This is the front half of a drone's tilting camera housing; the rear half meets it in the plane of the tilt axis, which is the datum. The camera has an 8 mm square lens holder from 2.2 to 6.4 mm ahead of the axis and a 6.6 mm lens out to 8.8 mm. Side walls 20.8 mm apart have bearing slots 3.4 mm wide, and the housing sweeps at most 11 mm round the axis through 90°. On the right, 5.5 mm below the axis, a link drives it: 1.3 mm thick, 7.95 mm from the middle, with a 2.6 mm eye and a keyway 1.2 mm wide reaching 2.0 mm from its centre. On the left a spring of 4.8 mm inner diameter sits round the axis and pushes 5.5 mm below it. The 0.8 mm camera cable leaves along the axis, on the left. The picture's horizon must be level. 200,000 a year.

A level horizon depends on how squarely the lens holder sits. I give it eight ribs, two on each side, that touch it without play and have a small lead-in. Ribs are easier to correct in the mould than whole walls.

The rest is a cup of ABS, 15.4 x 14 mm with 1.1 mm walls. Parted on the tilt axis, it needs no slides: trunnions, drive pin and spring peg are each moulded as half a pin. The trunnions are 3.2 mm across, and 4.4 mm shoulders keep the housing centred between the walls and carry the spring. The left trunnion has a 1.3 mm bore for the cable.

The 2.4 mm drive pin ends in a small lug that passes the link's keyway in one position only, so no clip is needed. A bezel stands 0.5 mm beyond the lens and takes the scratches. With it the housing still swings inside 10.3 mm.

The part in build123d (millimetres):

```python
"""Camera front."""

import functools
import math
from build123d import *

WALL = 1.1
THIN = 1.0  # inner mouldings and covers
DRAFT = 0.75
PLAY = 0.1  # a side, between mouldings that run or nest
TOUCH = 0.05  # at stops and round trapped parts
CRANK = 5.5
LEAD_IN = 0.3
POD_BOX, POD_ROUND, BEZEL = (15.4, 14, 7.5), 3, (8.8, 9.3)  # wide, high, half of its length; bezel across and out to
LENS_D = 6.6
LENS_HOLDER = 8
TRUNNION_D, TRUNNION_OUT, TRUNNION_SHOULDER, TRUNNION_BORE, CRANK_PIN_D = 3.2, 11.9, (4.4, 10.3), 1.3, 2.4
CRANK_LUG, HOLDER_RIB_AT, HOLDER_RIB_L = (1, 1.9), 2.6, 2.9  # the bayonet lug: wide, out to; the ribs round the lens holder
LINK_X = 7.95
LINK_T = 1.3
SPRING_PEG = (2, 9.3)


def lean(height, draft=DRAFT):
    return abs(height) * math.tan(math.radians(draft))


def corners(box, x=0, y=0):
    return [(x + box[0], y + box[2]), (x + box[1], y + box[2]), (x + box[1], y + box[3]), (x + box[0], y + box[3])]


def outline(points, z=0, inset=0, plane=Plane.XY):
    """The sketch through the corners, z above the plane, drawn in by inset, each corner blended."""
    spots, count = [Vector(p[0], p[1]) for p in points], len(points)
    turn = math.copysign(1, sum(spots[k - 1].cross(spots[k]).Z for k in range(count)))
    inward = [Vector(0, 0, turn).cross(spots[k] - spots[k - 1]).normalized() for k in range(count)]
    spots = [p + (a + b) * (inset / (1 + a.dot(b))) for p, a, b in zip(spots, inward, inward[1:] + inward[:1])]
    blends = [p[2] if len(p) > 2 else 0 for p in points]
    sides = []
    for k in range(count):
        run = spots[k] - spots[k - 1]
        step = run.normalized() * min(1, 0.9 * run.length / (blends[k - 1] + blends[k] or 1))
        sides.append((spots[k - 1] + step * blends[k - 1], spots[k] - step * blends[k]))
    edges = []
    for k, (start, end) in enumerate(sides):
        edges.append(Edge.make_line(start, end))
        if blends[k]:
            edges.append(Edge.make_bezier(end, spots[k], sides[(k + 1) % count][0]))
    return plane.offset(z) * Face(Wire(edges))


def slab(points, start, end, mode=Mode.ADD, plane=Plane.XY):
    return extrude(outline(points, start, 0, plane), end - start, dir=plane.z_dir, mode=mode)


def posts(places, d, root, tip, mode=Mode.ADD, draft=DRAFT, plane=Plane.XY):
    """Round bosses or holes, d across at the tip and growing toward the root."""
    way = plane.z_dir * math.copysign(1, tip - root)
    with Locations(*[Plane(plane.from_local_coords((x, y, root)), z_dir=way).location for x, y in places]):
        foot = (Align.CENTER, Align.CENTER, Align.MIN)
        if draft:
            Cone(d / 2 + lean(root - tip, draft), d / 2, abs(tip - root), align=foot, mode=mode)
        else:
            Cylinder(d / 2, abs(tip - root), align=foot, mode=mode)


def pins(places, d, start, end, mode=Mode.ADD, plane=Plane.XY):
    posts(places, d, start, end, mode, 0, plane)


def holes(places, d, start, end, plane=Plane.XY):
    pins(places, d, start, end, Mode.SUBTRACT, plane)


def dowels(places, d, root, tip, mode=Mode.ADD, plane=Plane.XY):
    """Pins with a lead-in at the tip."""
    neck = tip - math.copysign(LEAD_IN, tip - root)
    pins(places, d, root, neck, mode, plane)
    posts(places, d - 2 * LEAD_IN, neck, tip, mode, 45, plane)


CENTRE = [(0, 0)]
ALONG_Y = Plane((0, 0, 0), x_dir=(-1, 0, 0), z_dir=(0, 1, 0))  # sketches as seen from the nose


@functools.cache
def pod_skin(way, wall=0):
    """The camera pod's front (way 1) or back (way -1) as a solid, or the room a wall inside it."""
    with BuildPart() as skin:
        with BuildSketch(ALONG_Y):
            RectangleRounded(POD_BOX[0] - 2 * wall, POD_BOX[1] - 2 * wall, POD_ROUND + 0.2 - wall)
        extrude(amount=POD_BOX[2] - wall, dir=(0, way, 0), taper=1)
        fillet(skin.faces().sort_by(Axis.Y)[-(way > 0)].edges(), POD_ROUND - 0.8 - wall)
    return skin.part


def pod_half(way):
    """A cup with its halves of the trunnions, of the crank pin and of the spring's peg. The front one has the lug that keeps the link on."""
    with BuildPart() as half:
        add(pod_skin(way))
        pins(CENTRE, TRUNNION_D, -TRUNNION_OUT, TRUNNION_OUT, plane=Plane.YZ)
        for side in (1, -1):
            dowels(CENTRE, TRUNNION_SHOULDER[0], 0, side * TRUNNION_SHOULDER[1], plane=Plane.YZ)
        inside = POD_BOX[0] / 2 - WALL - THIN
        pins([(0, -CRANK)], CRANK_PIN_D, inside, TRUNNION_SHOULDER[1], plane=Plane.YZ)
        slab(corners((0, CRANK_LUG[1], -CRANK - CRANK_LUG[0] / 2, -CRANK + CRANK_LUG[0] / 2)), LINK_X + LINK_T + PLAY + TOUCH, TRUNNION_SHOULDER[1], plane=Plane.YZ)
        pins([(0, -CRANK)], SPRING_PEG[0], -inside, -SPRING_PEG[1], plane=Plane.YZ)
        add(pod_skin(way, WALL), mode=Mode.SUBTRACT)
        holes(CENTRE, TRUNNION_BORE, -TRUNNION_OUT, 0, Plane.YZ)
        split(bisect_by=ALONG_Y, keep=Keep.TOP if way > 0 else Keep.BOTTOM)
    return half.part


@functools.cache
def make_camera_front():
    """Its eight ribs seat the square lens holder without play, which keeps the horizon level."""
    seat, half = POD_BOX[2] - WALL, LENS_HOLDER / 2
    rib = [(half, POD_BOX[2]), (half, seat - HOLDER_RIB_L + LEAD_IN), (half + LEAD_IN, seat - HOLDER_RIB_L), (POD_BOX[0], seat - HOLDER_RIB_L), (POD_BOX[0], POD_BOX[2])]
    with BuildPart() as ribs:
        for angle in (0, 90, 180, 270):
            for at in (HOLDER_RIB_AT, -HOLDER_RIB_AT):
                slab(rib, at - THIN / 2, at + THIN / 2, plane=Plane.XY.rotated((0, angle, 0)))
        add(pod_skin(1, WALL / 2), mode=Mode.INTERSECT)
    with BuildPart() as front:
        add(pod_half(1))
        add(ribs.part)
        posts(CENTRE, BEZEL[0], POD_BOX[2] - WALL / 2, BEZEL[1], draft=5, plane=ALONG_Y)
        holes(CENTRE, LENS_D + 2 * PLAY, 0, BEZEL[1], ALONG_Y)
    return front.part


result = make_camera_front()
```
